Design the three-legged sheet for a 100 VA transformer core. It is handled in packets 2.5 mm high, 12 to a core and 72,000 packets a year, with alternate packets turned end for end.

Take the middle of the finished core as datum. The middle leg passes through a bobbin whose bore is 32.4 mm wide. The bobbin is 47.6 mm long and 63 mm wide over its flanges, and the wound coil needs all of that room. Four bolts clamp the stack at 40 mm to each side and 32 mm above and below; two of them pass through this sheet. Three run in 5.2 mm sleeves, the fourth in a spring pin for a 5.5 mm hole, which must press on the steel.

A separate straight bar closes the open end and takes the other two bolts. Steel is a large part of the cost, so get that bar from the same strip with as little waste as you can.

The coil has 840 turns on 230 V, 50 Hz. Keep flux density under 1.4 T with 29 mm of solid steel in the stack.

The bore sets the middle leg at 32 mm, with 0.4 mm to spare. Over 29 mm of steel that is 928 mm², so the flux density is 230 / (4.44 x 50 x 840 x 0.000928) = 1.33 T.

Each outer leg and the yoke carry half the flux, so they are 16 mm wide. The windows are 16 x 48 mm. That clears the coil by 0.5 mm at each side, and it also settles the waste: the windows of two Es stamped face to face join into 96 x 16 mm, exactly one closing bar each.

The sheet is coated M400-50A electrical steel, 0.5 mm thick to keep eddy currents small. The whole E measures 96 x 64 mm.

The two 5.5 mm bolt holes sit in the middle of the corners, with 5.25 mm of steel to the outer edges. That is over ten sheet thicknesses, so they punch cleanly.

The part in CadQuery (millimetres):

```python
"""E laminations. Drawn about the middle of the core."""

import cadquery as cq

CORE_W = 96
TONGUE = CORE_W / 3
LEG = CORE_W / 6  # also the width of yokes and windows
WINDOW_H = CORE_W / 2
CORE_H = WINDOW_H + 2 * LEG
LAMINATION = 0.5
PACKET = 5 * LAMINATION
CORE_HOLE = 5.5
BOLT_X, BOLT_Z = (CORE_W - LEG) / 2, (CORE_H - LEG) / 2  # from the core's middle

result = (
    cq.Workplane("XY")
    .moveTo(0, -LEG / 2)
    .rect(CORE_W, WINDOW_H + LEG)
    .extrude(PACKET)
    .pushPoints([(-(TONGUE + LEG) / 2, 0), ((TONGUE + LEG) / 2, 0)])
    .rect(LEG, WINDOW_H)
    .cutBlind(PACKET)
    .pushPoints([(-BOLT_X, -BOLT_Z), (BOLT_X, -BOLT_Z)])
    .circle(CORE_HOLE / 2)
    .cutBlind(PACKET)
)
```
